The last pinion of a servo's gear train drives the output gear and takes the highest tooth load.

Datum is its upper end face; depths run downwards. It turns on a fixed 3.0 mm hardened pin, between a bronze thrust face above and a steel shim at 9.0 mm depth. The third wheel, which drives it, lies from 0 to 3.4 mm and has a 10.6 mm bore with two opposite half-round key seats, 2.05 mm in diameter and centred 5.1 mm from the axis. The keys are 2 mm round and 3 mm long.

The output gear has 36 teeth, module 0.7, 20 degrees, no shift. It lies 17.85 mm away, from 3.7 to 9.3 mm. The ratio is 36:14.

At stall the pinion carries about 6 N m and a tooth force of 1.24 kN, in either direction. It turns at up to 95 rpm in grease. Bores can be ground from 3 mm. We build 1,500 a year.

With 1.24 kN on the teeth, I use 16MnCr5, hobbed and case-hardened, so that hard flanks sit on a tough core. A profile shift of +0.5 thickens the roots of the 14 teeth and suits the 17.85 mm centre distance. The full teeth are 5.6 mm long, and 5.3 mm of that lies in mesh.

The top 3.4 mm of the teeth are turned down to 10.64 mm and pressed into the wheel's 10.6 mm bore. At 6 N m I do not rely on the press alone. Two half seats, 3 mm deep, take the round keys in the seam. If the keys carried everything, each would see 6 / (2 × 0.0053) = 566 N, or 94 MPa of shear over 2 × 3 mm. They also clock the wheel before the press grips.

The bore is ground to 3.03 mm in the same holding as the seat. The full 9 mm length runs on the pin, which steadies the gear against its offset tooth loads.

The model, in FreeCAD:

```python
"""Third pinion. It hangs under its wheel, so it is fitted seat upward."""

import FreeCAD as App
import Part
from FreeCAD import Vector
from math import acos, cos, pi, radians, sin, tan

EDGE_BREAK = 0.2
PRESSURE_ANGLE, BACKLASH = 20, 0.02
THIRD_PINION = (0.7, 14, 0.5)
THIRD_WHEEL_T, THIRD_PINION_H, THIRD_SEAT_D = 3.4, 9, 10.6
KEY_SEAT_D = 2.05
KEY_L = 3
KEY_Y = 5.1
PRESS = 0.04  # interference of a wheel on its pinion, on the diameter
PIN_BORE = 3.03


def tip_r(gear):
    module, teeth, shift = gear
    return module * (teeth / 2 + 1 + shift)


def teeth_of(gear):
    """The outline of a spur gear with involute flanks; one tooth points along +X."""
    module, teeth, shift = gear
    alpha = radians(PRESSURE_ANGLE)
    pitch_r = module * teeth / 2
    base_r, root_r = pitch_r * cos(alpha), tip_r(gear) - 2.25 * module
    thickness = module * (pi / 2 + 2 * shift * tan(alpha)) - BACKLASH

    def polar(r, angle):
        return Vector(r * cos(angle), r * sin(angle), 0)

    def flank(r, tooth, side):
        roll = acos(min(base_r / r, 1))
        half = thickness / 2 / pitch_r + tan(alpha) - alpha - tan(roll) + roll
        return polar(r, 2 * pi * tooth / teeth + side * half)

    low_r, top_r = max(base_r, root_r), tip_r(gear)
    radii = (low_r, 0.55 * low_r + 0.45 * top_r, top_r)
    edges = []
    for k in range(teeth):
        if root_r < base_r:
            edges.append(Part.LineSegment(flank(root_r, k, -1), flank(base_r, k, -1)).toShape())
        edges.append(Part.Arc(*[flank(r, k, -1) for r in radii]).toShape())
        edges.append(Part.Arc(flank(top_r, k, -1), polar(top_r, 2 * pi * k / teeth), flank(top_r, k, 1)).toShape())
        edges.append(Part.Arc(*[flank(r, k, 1) for r in reversed(radii)]).toShape())
        if root_r < base_r:
            edges.append(Part.LineSegment(flank(base_r, k, 1), flank(root_r, k, 1)).toShape())
        gap = polar(root_r, 2 * pi * (k + 0.5) / teeth)
        edges.append(Part.Arc(flank(root_r, k, 1), gap, flank(root_r, k + 1, -1)).toShape())
    return Part.Face(Part.Wire(edges))


def half_section(points):
    """A turned part's section through (radius, height) points, to revolve about Z."""
    # Drawn towards +Y, where the seam falls between two teeth
    corners = [Vector(0, r, z) for r, z in points]
    return Part.Face(Part.makePolygon(corners + corners[:1]))


def bore_line(d, z0, z1):
    """A bore with a lead-in at both ends, from the top down."""
    return [(d / 2 + EDGE_BREAK, z1), (d / 2, z1 - EDGE_BREAK), (d / 2, z0 + EDGE_BREAK), (d / 2 + EDGE_BREAK, z0)]


def make_pinion(gear, height, seat_d, seat_l):
    """The teeth are turned down at the lower end, where they grip the wheel's bore like a knurl."""
    seat_r = (seat_d + PRESS) / 2
    toothed = teeth_of(gear).extrude(Vector(0, 0, height))
    blank = [(seat_r - EDGE_BREAK, 0), (seat_r, EDGE_BREAK), (seat_r, seat_l), (2 * seat_r, seat_l), (2 * seat_r, height)]
    section = half_section(blank + bore_line(PIN_BORE, 0, height))
    turned = section.revolve(Vector(0, 0, 0), Vector(0, 0, 1), 360)
    return toothed.common(turned)


pinion = make_pinion(THIRD_PINION, THIRD_PINION_H, THIRD_SEAT_D, THIRD_WHEEL_T)
key_seat = Part.makeCylinder(KEY_SEAT_D / 2, KEY_L, Vector(KEY_Y, 0, 0))
for angle in (-90, 90):
    pinion = pinion.cut(key_seat.rotated(Vector(0, 0, 0), Vector(0, 0, 1), angle))

result = pinion
Part.show(result)
```
